A small brushed motor drives a toy aircraft's rotor through one pair of spur gears. This is the small gear. Distances count from the motor's front face.
- Motor shaft: 1.0 mm, 4.4 mm long, with a straight knurl from 1.2 mm to its end. It turns at 33,000 rpm loaded and gives 3.3 mN·m stalled.
- Mating wheel: acetal, 58 teeth, module 0.3, 20° pressure angle, profile shift −0.4, on 10.05 mm centres. Its 2 mm face floats between 1.45 and 3.85 mm.
- Total backlash 0.09 mm, half of it already taken from the wheel's teeth.
- The gear is fitted to the motor first, and the pair is then lowered through a 4.2 mm hole that ends at 1.0 mm.
- Damp air, 5 to 40 °C.
- 400,000 a year.

The centre distance leaves nine teeth: 2 × 10.05 / 0.3 − 58. So few teeth are weak at the root, so I shift the profile by +0.4, which matches the wheel. The wall between bore and root grows from 0.49 to 0.61 mm.

With that shift, full-height teeth would end in a crest 0.01 mm wide. An addendum of 0.8 module leaves 0.12 mm. The tip circle is then 3.4 mm and passes the 4.2 mm hole.

The stalled motor puts 3.3 / 1.35 = 2.4 N on a tooth. Moulded PA6 suits the volume and runs well against acetal. A width of 3.2 mm, from 1.0 to 4.2 mm, keeps the floating wheel fully in mesh. The 0.98 mm bore presses onto the knurl, and a short cone leads it on.

The model, in FreeCAD:

```python
"""Pinion. Its outer end is at z = 0, 4.2 mm from the motor's front face, and z runs toward the motor."""

import math
import FreeCAD as App
import Part
from FreeCAD import Vector

MODULE = 0.3
PINION_TEETH = 9
SHIFT = 0.4
BACKLASH = 0.09
PINION_W = 3.2
PINION_BORE = 0.98


def flare(root, tip, draft):
    return 2 * abs(tip - root) * math.tan(math.radians(draft))


def polar(r, angle):
    return Vector(r * math.cos(angle), r * math.sin(angle), 0)


def spline(points):
    curve = Part.BSplineCurve()
    curve.interpolate(points)
    return curve.toShape()


def teeth(count, shift, addendum):
    """The outline of a 20 degree involute spur gear, with a tooth on +x."""
    pressure, pitch = math.radians(20), MODULE * count / 2
    base, root, tip = pitch * math.cos(pressure), pitch + MODULE * (shift - 1.25), pitch + MODULE * (shift + addendum)
    involute = lambda angle: math.tan(angle) - angle
    half = (MODULE * (math.pi / 2 + 2 * shift * math.tan(pressure)) - BACKLASH / 2) / (2 * pitch) + involute(pressure)
    radii = [root + (tip - root) * k / 4 for k in range(5)]
    flank = [(r, half - involute(math.acos(min(base / r, 1)))) for r in radii]
    step, edges = 2 * math.pi / count, []
    for a in (k * step for k in range(count)):
        rising, falling = [polar(r, a - t) for r, t in flank], [polar(r, a + t) for r, t in flank[::-1]]
        edges += [spline(rising), Part.Arc(rising[-1], polar(tip, a), falling[0]).toShape(), spline(falling),
                  Part.Arc(falling[-1], polar(root, a + step / 2), polar(root, a + step - flank[0][1])).toShape()]
    return Part.Face(Part.Wire(edges))


pinion = teeth(PINION_TEETH, SHIFT, 0.8).extrude(Vector(0, 0, PINION_W))
pinion = pinion.cut(Part.makeCylinder(PINION_BORE / 2, PINION_W))
mouth = (PINION_BORE + flare(PINION_W, PINION_W - 0.3, 15)) / 2
pinion = pinion.cut(Part.makeCone(PINION_BORE / 2, mouth, 0.3, Vector(0, 0, PINION_W - 0.3)))

result = pinion
Part.show(result)
```
